Housing for a twin-piston air cylinder, 3,000 a year. Distances run from its front face; the bore axes are 46 mm apart. Piston seals, 20.5 mm across when free, and guide rings work in 20 mm bores from 42.7 to 89.3 mm and go in from the rear. Each front takes a pressed cartridge: 20.93 mm head to 7.1 mm, lands of 20.63 mm (7.3 to 14.7 mm) and 20.03 mm (26 to 36.7 mm), air groove at 20 to 26 mm. Each rear takes a 20.53 mm cover whose 20.93 mm head runs from 109.2 to 114 mm. Both carry O-rings 21 mm across. 21 x 1 retaining rings lie outside them, at 1 and 114 mm. Two M5 ports must each feed both bores, the rear one at 90 to 98 mm. Between the bores go 8-type switches and fixings at 30, 50 and 70 mm for M6 or M4 screws with 9 mm sleeves. Proof pressure is 15 bar. Stay within 80 x 30 mm.

Slots and bores run the full length, so I extrude 6063-T6 with 19 mm cores, then drill, bore, hone and hard anodise it. The section is 72 x 24 mm, with 2 mm of metal above and below each bore.

Both ends step from a 21 mm mouth, 7 mm deep, to a 20.6 mm seat, 26 mm deep, and then to the 20 mm bore. O-rings pass the ring groove, and piston seals the air holes, without being squeezed. Each then meets a 30° cone.

The M5 ports sit 23 mm from the ends and 7 mm below the axes, where the wall is 5.4 mm thick instead of 2.7 mm. A 4.2 mm cross hole at each station joins the bores; its outer end is reamed for a plug.

Three holes in the web have a 9 mm recess and M6 thread above, and an 8 mm counterbore below for M4 heads. Each end also has a central M6 thread.

The model, in FreeCAD:

```python
"""Body. Its front face is z = 0, with the rear toward -z and the top toward +y."""

import math
import FreeCAD as App
import Part
from FreeCAD import Vector

BORE = 20
ROD_PITCH = 46
EDGE = 0.3  # broken edges and lead-ins
SEAL_LEAD = 30
LEAD = 1 / math.tan(math.radians(SEAL_LEAD)) / 2  # length of a cone at SEAL_LEAD degrees to the bore axis, for each mm on its diameter
M5 = (5, 0.8)
M6 = (6, 1)
M5_SINK_D = 5.4
M6_SINK_D = 6.6
BODY_W, BODY_H, BODY_L = 72, 24, 116
BODY_R = 1
LAND_W, LAND_H = 10, 0.3  # raised mounting lands over the bores; the middle web is as high
FLUTE_W, FLUTE_FLOOR, FLUTE_DEPTH = 9.5, 6.5, 0.4  # in the side opposite the ports
SLOT_PITCH = 18  # sensor slots for 8-type proximity switches
SLOT_MOUTH, SLOT_W, SLOT_DEPTH, SLOT_LIP = 5.5, 6.5, 5, 1.4
SLOT_R, LIP_R = 0.4, 0.2
MOUTH_D = 21
MOUTH_DEPTH = 7
SEAT_D, SEAT_DEPTH = 20.6, 26
CLIP_LIP, CLIP_GROOVE_D, CLIP_GROOVE_W = 1, 22, 1.1  # groove to DIN 472 for a 21 mm bore; the lip is shorter than its 1.5, for a quarter of the ring's rated load
STOP_THREAD_L, STOP_HOLE_L = 16.5, 18  # M6, for a stop screw with 10 mm of adjustment, which isn't fitted
MOUNT_FIRST, MOUNT_PITCH, MOUNT_COUNT = 30, 20, 3
CENTRING_D, CENTRING_DEPTH, CENTRING_EDGE = 9, 2.1, 0.2
COUNTERBORE_D, COUNTERBORE_DEPTH = 8, 4.6  # in the underside, for ISO 4762 M4
MOUNT_THREAD_L, MOUNT_HOLE_L = 12, 13.5  # M6, below the recess
BOLT_HOLE_D = 4.5  # ISO 273 for M4, on to the counterbore, so that the screw's head has its full seat
MOUNT_STATIONS = [MOUNT_FIRST + i * MOUNT_PITCH for i in range(MOUNT_COUNT)]
PORT_FROM_END, PORT_DROP = 23, 7  # M5 ports, below the rod axes
PORT_STATIONS = [PORT_FROM_END, BODY_L - PORT_FROM_END]
PORT_THREAD_L, PORT_HOLE_L = 6, 9  # the hole breaks into the near seat
PASSAGE_D = M5[0] - M5[1]  # cross passages from seat to seat
PLUG_SEAT_D, PLUG_SEAT_L, PLUG_HEAD_D = 4.5, 4, 5.2  # reamed through the fluted wall and countersunk
SIDES = (-1, 1)


def rounded_face(corners):
    """A face in XY from its corners in order, each (x, y, radius)."""
    points = [Vector(x, y, 0) for x, y, _ in corners]
    joints = []
    for i, (_, _, radius) in enumerate(corners):
        point = points[i]
        if radius == 0:
            joints.append((point, point, point))
            continue
        back = (points[i - 1] - point).normalize()
        ahead = (points[(i + 1) % len(points)] - point).normalize()
        half = back.getAngle(ahead) / 2
        start = point + back * (radius / math.tan(half))
        middle = point + (back + ahead).normalize() * (radius / math.sin(half) - radius)
        end = point + ahead * (radius / math.tan(half))
        joints.append((start, middle, end))
    edges = []
    for i, (start, middle, end) in enumerate(joints):
        edges.append(Part.LineSegment(joints[i - 1][2], start).toShape())
        if corners[i][2] > 0:
            edges.append(Part.Arc(start, middle, end).toShape())
    return Part.Face(Part.Wire(edges))


def slot_corners(x, side, first_y, last_y):
    """A sensor slot's corners, counterclockwise round the section; its mouth starts at first_y and ends at last_y."""
    mouth, wide = side * SLOT_MOUTH / 2, side * SLOT_W / 2
    lip, floor = side * (BODY_H / 2 - SLOT_LIP), side * (BODY_H / 2 - SLOT_DEPTH)
    return [
        (x + mouth, first_y, LIP_R),
        (x + mouth, lip, LIP_R),
        (x + wide, lip, LIP_R),
        (x + wide, floor, SLOT_R),
        (x - wide, floor, SLOT_R),
        (x - wide, lip, LIP_R),
        (x - mouth, lip, LIP_R),
        (x - mouth, last_y, LIP_R),
    ]


def land_corners(x):
    """A mounting land's corners, from right to left."""
    top, shoulder = BODY_H / 2, BODY_H / 2 - LAND_H
    return [
        (x + LAND_W / 2 + LAND_H, shoulder, 0),
        (x + LAND_W / 2, top, 0),
        (x - LAND_W / 2, top, 0),
        (x - LAND_W / 2 - LAND_H, shoulder, 0),
    ]


def body_section():
    """The extruded section: lands on top, four sensor slots, a flute in the left side."""
    top, shoulder = BODY_H / 2, BODY_H / 2 - LAND_H
    right = BODY_W / 2
    corners = [(-right, -top, BODY_R)]
    corners += slot_corners(-SLOT_PITCH / 2, -1, -top, -top)
    corners += slot_corners(SLOT_PITCH / 2, -1, -top, -top)
    corners += [(right, -top, BODY_R), (right, shoulder, BODY_R)]
    corners += land_corners(ROD_PITCH / 2)
    corners += slot_corners(SLOT_PITCH / 2, 1, shoulder, top)
    corners += slot_corners(-SLOT_PITCH / 2, 1, top, shoulder)
    corners += land_corners(-ROD_PITCH / 2)
    corners += [
        (-right, shoulder, BODY_R),
        (-right, FLUTE_W / 2, 0),
        (FLUTE_DEPTH - right, FLUTE_FLOOR / 2, 0),
        (FLUTE_DEPTH - right, -FLUTE_FLOOR / 2, 0),
        (-right, -FLUTE_W / 2, 0),
    ]
    return rounded_face(corners)


def countersunk_hole(radius, sink_radius, depth, at, inward):
    """The cutters for a hole with a 90 degree countersink."""
    return [
        Part.makeCylinder(radius, depth, at, inward),
        Part.makeCone(sink_radius, radius, sink_radius - radius, at, inward),
    ]


ends = [(Vector(0, 0, 0), Vector(0, 0, -1)), (Vector(0, 0, -BODY_L), Vector(0, 0, 1))]
cutters = []
for side in SIDES:
    cutters.append(Part.makeCylinder(BORE / 2, BODY_L, Vector(side * ROD_PITCH / 2, 0, -BODY_L)))
for end, inward in ends:
    for side in SIDES:  # mouths with their ring grooves, seats, and a cone at each step
        at = end + Vector(side * ROD_PITCH / 2, 0, 0)
        cutters += countersunk_hole(MOUTH_D / 2, MOUTH_D / 2 + EDGE, MOUTH_DEPTH, at, inward)
        cutters.append(Part.makeCylinder(CLIP_GROOVE_D / 2, CLIP_GROOVE_W, at + inward * CLIP_LIP, inward))
        cutters.append(Part.makeCylinder(SEAT_D / 2, SEAT_DEPTH, at, inward))
        for depth, wide, narrow in ((MOUTH_DEPTH, MOUTH_D, SEAT_D), (SEAT_DEPTH, SEAT_D, BORE)):
            cutters.append(Part.makeCone(wide / 2, narrow / 2, (wide - narrow) * LEAD, at + inward * depth, inward))
    cutters += countersunk_hole(M6[0] / 2, M6_SINK_D / 2, STOP_THREAD_L, end, inward)
    cutters.append(Part.makeCylinder((M6[0] - M6[1]) / 2, STOP_HOLE_L, end, inward))
for station in MOUNT_STATIONS:  # mounting holes
    at, inward = Vector(0, BODY_H / 2, -station), Vector(0, -1, 0)
    cutters += countersunk_hole(CENTRING_D / 2, CENTRING_D / 2 + CENTRING_EDGE, CENTRING_DEPTH, at, inward)
    recess = at + inward * CENTRING_DEPTH
    cutters += countersunk_hole(M6[0] / 2, M6_SINK_D / 2, MOUNT_THREAD_L, recess, inward)
    cutters.append(Part.makeCylinder((M6[0] - M6[1]) / 2, MOUNT_HOLE_L, recess, inward))
    at, inward = Vector(0, -BODY_H / 2, -station), Vector(0, 1, 0)
    cutters += countersunk_hole(COUNTERBORE_D / 2, COUNTERBORE_D / 2 + CENTRING_EDGE, COUNTERBORE_DEPTH, at, inward)
    cutters.append(Part.makeCylinder(BOLT_HOLE_D / 2, BODY_H, at, inward))
for station in PORT_STATIONS:
    at, inward = Vector(BODY_W / 2, -PORT_DROP, -station), Vector(-1, 0, 0)
    cutters += countersunk_hole(M5[0] / 2, M5_SINK_D / 2, PORT_THREAD_L, at, inward)
    cutters.append(Part.makeCylinder(PASSAGE_D / 2, PORT_HOLE_L, at, inward))
for station in PORT_STATIONS:  # cross passages
    at, inward = Vector(FLUTE_DEPTH - BODY_W / 2, 0, -station), Vector(1, 0, 0)
    cutters += countersunk_hole(PLUG_SEAT_D / 2, PLUG_HEAD_D / 2, PLUG_SEAT_L, at, inward)
    cutters.append(Part.makeCylinder(PASSAGE_D / 2, (BODY_W + ROD_PITCH) / 2, at, inward))

body = body_section().extrude(Vector(0, 0, -BODY_L))
for cutter in cutters:
    body = body.cut(cutter)

result = body.removeSplitter()
Part.show(result)
```
